This plate closes the top of a robotic hand's drive stack and carries its three fingers. Datum: stack axis, top face z = 0.

- Outline: 150 mm circle with flats at x = ±56.5.
- M3 tie rods at x, y = ±45 clamp it onto tubes of 12.7 mm, bore 10.3; the one at (45, −45) is 14 mm across.
- Finger bases: round rims, 41 mm across and 4.5 thick, at (22, 0) and (−22, ±28). Each has four 1.6 mm pilots on a 36.2 mm circle, in line with x and y.
- Tendons rise at x = −26.5, y = ±28.5 to ±39, and at x = 14.8, y = −49.5 to −60, four each in 3.5 mm steps. Turn them toward their bases. The last four rise again at x = 22.7, y = ±3.55 and ±5.65.
- Each turn uses a roller, 4.2 × 13.6 mm, on a hardened 1.5 × 20 mm pin. Its groove, 2.8 mm across at the root for the 0.4 mm tendon, lies 2.8 mm from the roller's −x end.
- Stall pull: 120 N in the (22, 0) finger's tendon, 60 N in the others.
- Three posts below have 6.4 mm holes, 3.2 deep, at (2.6, −71) and (−23, ±57) to be steadied. Their heads, 23 × 8.5 mm, end 0.2 mm under the plate, with inner faces at y = −63 and ±49.
- A servo bracket below reaches up to z = −25.5 at x = 17.2 to 39.2, y = 0 to 20.

Five a year, indoors.

With five a year and this many features underneath, I print it in ABS, face down, and drill the pin holes in line afterwards. Only the raised web then touches the bed, so the rest of the face and the rims' seats need support.

The plate is 3.5 mm thick. Each rim sinks 2.5 mm into it, so a 4 mm boss underneath restores a 5 mm floor for the rim screws. Slots of 10.8 × 24 mm let the tendons up into the bases. A 2 mm web joins the rims on top.

The rollers hang between 3 mm cheeks, 14 mm apart. Their pins step down by 4 mm from one tendon to the next, so the runs pass under one another. A 120 N tendon turned through 90° loads its pin with 170 N. The nearer cheek takes about 126 N on 1.5 × 3 mm, or 28 MPa, which ABS bears for a short stall.

Spigots 9.9 mm across centre the tubes, with funnelled holes that guide the rods in. Three 6 mm nubs enter the posts.

The model, in CadQuery:

```python
"""Palm."""

import math
import cadquery as cq

PLATE_D = 150
PLATE_W = 113
PLATE_T = 3.5
PLATE_CORNER = 5
ROD_SQUARE = 90
ROD_HOLE = 3.4
ROD_FUNNEL = 6.4
TUBE_MOUTH_D = 14.4  # the boss is cut clear of the tubes to this diameter
SPIGOT_D = 9.9
SPIGOT_H = 4
FIT = 0.2  # play a side between printed pieces
NUB_D = 6
NUB_H = 3
M2_HOLE = 2.2
MODULE = 0.8
TEETH = 32
CENTRES = MODULE * TEETH
PAIR_X = -23
LONE_X = PAIR_X + CENTRES
LEAD_IN = 0.3
POST_FOOT = (23, 8.5, 8)  # width, thickness, height
PAIR_POST_Y = 49
LONE_POST_Y = 63
LANE_STEP = 3.5  # the layers' drums are staggered, so that a tendon passes those above it
PAIR_LANE = 28.5
LONE_LANE = 49.5
TENDON_D = 0.4
SITES = {"a": (22, 0, 0), "b": (-22, -28, 180), "c": (-22, 28, 180)}  # x, y, the way the finger leans; the lone fingertip passes between the other two bases
LEAN = 45
ELBOW_R = 20
RIM_D = 41
RIM_H = 2
RIM_SUNK = 2.5
RIM_BOLTS = 36.2
PALM_BOSS = 4
PALM_BOSS_D = 45.5
PAD_CORNERS = [(20, -20), (-3, -34), (-36, -14)]  # a raised web joins the three rims and lies flush with them
PAD_HOLLOW = 2  # of its edge from rim to rim
PALM_SLOT = (10.8, 24)
GUIDE_X = {"a": 14.8, "b": -26.5, "c": -26.5}  # of the rollers' grooves, between the drums and the bases
GUIDE_W = 20
GUIDE_CHEEK = 3
GUIDE_PIN_SEAT = 1.55  # a drop of epoxy at the outer faces holds each pin
GUIDE_ROOT_D = 2.8
GUIDE_GROOVE_AT = 6
GUIDE_RUN = 8  # the highest tendon's run under the palm
GUIDE_STEP = 4
GUIDE_EDGE = 3
BASE_ROLLER_R = 3  # to the tendon's centre
BAR_Z = -17.5  # of a roller bar inside the finger base, from the finger's first axle; it sets where the last four tendons rise again
FLOOR_Z = -11.5
LANES = (5.65, 3.55, -3.55, -5.65)
LAYERS = range(4)  # from the top
RODS = [(x * ROD_SQUARE / 2, y * ROD_SQUARE / 2) for x, y in ((1, -1), (1, 1), (-1, 1), (-1, -1))]
POSTS = {"a": (LONE_X, -LONE_POST_Y), "b": (PAIR_X, -PAIR_POST_Y), "c": (PAIR_X, PAIR_POST_Y)}
GUIDE_R = (GUIDE_ROOT_D + TENDON_D) / 2
FINGER_ON_BASE = cq.Location((ELBOW_R, 0, RIM_H), (0, 1, 0), LEAN) * cq.Location((-ELBOW_R, 0, -FLOOR_Z))
BAR_IN_BASE = (FINGER_ON_BASE * cq.Location((BASE_ROLLER_R, 0, BAR_Z))).toTuple()[0]
DRUM_Y = {f: [way * (first + LANE_STEP * k) for k in LAYERS] for f, way, first in (("a", -1, LONE_LANE), ("b", -1, PAIR_LANE), ("c", 1, PAIR_LANE))}
RUN_Z = [-PLATE_T - GUIDE_RUN - GUIDE_STEP * (3 - k) for k in LAYERS]
GUIDES = {f: (GUIDE_X[f], [(y - math.copysign(GUIDE_R, y), z - GUIDE_R) for y, z in zip(DRUM_Y[f], RUN_Z)]) for f in SITES}
GUIDES["base"] = (SITES["a"][0] + BAR_IN_BASE[0] - BASE_ROLLER_R, [(y - GUIDE_R, z + GUIDE_R) for y, z in zip(LANES, RUN_Z)])


def plate():
    """A plate with its top at z = 0, still without the rods' holes."""
    return (
        cq.Workplane("XY")
        .circle(PLATE_D / 2)
        .extrude(-PLATE_T)
        .intersect(cq.Workplane("XY").rect(PLATE_W, PLATE_D + 1).extrude(-PLATE_T))
        .edges("|Z")
        .fillet(PLATE_CORNER)
        .faces(">Z")
        .edges()
        .chamfer(0.4)
    )


def spigots():
    """They centre the tubes under a plate"""
    return (
        cq.Workplane("XY", origin=(0, 0, -PLATE_T))
        .pushPoints(RODS)
        .circle(SPIGOT_D / 2)
        .extrude(-SPIGOT_H)
        .faces("<Z")
        .edges()
        .chamfer(1)
    )


places = {f: cq.Location((x, y, 0), (0, 0, 1), lean) for f, (x, y, lean) in SITES.items()}

lone, near, back = PAD_CORNERS
outline = (
    cq.Workplane("XY")
    .moveTo(*near)
    .sagittaArc(lone, PAD_HOLLOW)
    .lineTo(lone[0], -lone[1])
    .sagittaArc((near[0], -near[1]), PAD_HOLLOW)
    .lineTo(back[0], -back[1])
    .lineTo(*back)
    .close()
)
pad = (
    cq.Sketch()
    .face(outline.val())
    .push(list(places.values()))
    .circle(RIM_D / 2 + FIT, mode="s")
    .reset()
    .vertices()
    .fillet(LEAD_IN)
)
web = cq.Workplane("XY").placeSketch(pad).extrude(RIM_H)

boss = (
    cq.Workplane("XY", origin=(0, 0, -PLATE_T))
    .pushPoints([(x, y) for x, y, _ in SITES.values()])
    .circle(PALM_BOSS_D / 2)
    .extrude(-PALM_BOSS)
    .intersect(
        cq.Workplane("XY", origin=(0, 0, -PLATE_T))
        .rect(PLATE_W, 2 * (PAIR_POST_Y - FIT))
        .extrude(-PALM_BOSS)
    )
    .cut(
        cq.Workplane("XY", origin=(0, 0, -PLATE_T))
        .pushPoints(RODS)
        .circle(TUBE_MOUTH_D / 2)
        .extrude(-PALM_BOSS)
    )
)

# they hold the tall posts' heads
nubs = (
    cq.Workplane("XY", origin=(0, 0, -PLATE_T))
    .pushPoints([(x, y + math.copysign(POST_FOOT[1] - 0.5, y)) for x, y in POSTS.values()])
    .circle(NUB_D / 2)
    .extrude(-NUB_H)
)

part = plate().union(spigots()).union(web).union(boss).union(nubs)

for x, pins in GUIDES.values():
    (tip_y, tip_z), (root_y, _) = pins[0], pins[-1]
    out = math.copysign(GUIDE_EDGE, root_y - tip_y)
    first = x - GUIDE_GROOVE_AT
    cheek = (
        cq.Workplane("YZ", origin=(first, 0, 0))
        .polyline([
            (tip_y - out, -PLATE_T),
            (tip_y - out, tip_z - GUIDE_EDGE),
            (tip_y + out, tip_z - GUIDE_EDGE),
            (root_y + 1.2 * out, -PLATE_T - GUIDE_RUN),
            (root_y + 1.2 * out, -PLATE_T),
        ])
        .close()
        .extrude(GUIDE_CHEEK)
        .faces("<Z")
        .edges("|X")
        .fillet(2)
    )
    seats = (
        cq.Workplane("YZ", origin=(first, 0, 0))
        .pushPoints(pins)
        .circle(GUIDE_PIN_SEAT / 2)
        .extrude(GUIDE_W)
    )
    part = part.union(cheek).union(cheek.translate((GUIDE_W - GUIDE_CHEEK, 0, 0))).cut(seats)

for f, (x, y, _) in SITES.items():
    rim = cq.Workplane(cq.Plane(places[f])).circle(RIM_D / 2 + FIT).extrude(-RIM_SUNK)
    bolts = (
        cq.Workplane("XY", origin=(x, y, 0))
        .polarArray(RIM_BOLTS / 2, 0, 360, 4)
        .circle(M2_HOLE / 2)
        .extrude(-PLATE_T - PALM_BOSS)
    )
    slot_x = GUIDES["base" if f == "a" else f][0] + 2.5
    slot_y = y + math.copysign(1.5, y) * bool(y)
    slot = (
        cq.Workplane("XY", origin=(slot_x, slot_y, 0))
        .rect(*PALM_SLOT)
        .extrude(-PLATE_T - PALM_BOSS)
        .edges("|Z")
        .fillet(2)
    )
    part = part.cut(rim).cut(bolts).cut(slot)

result = (
    part.copyWorkplane(cq.Workplane(cq.Plane((0, 0, -PLATE_T - SPIGOT_H), (1, 0, 0), (0, 0, -1))))
    .pushPoints(RODS)
    .cskHole(ROD_HOLE, ROD_FUNNEL, 90)
)
```
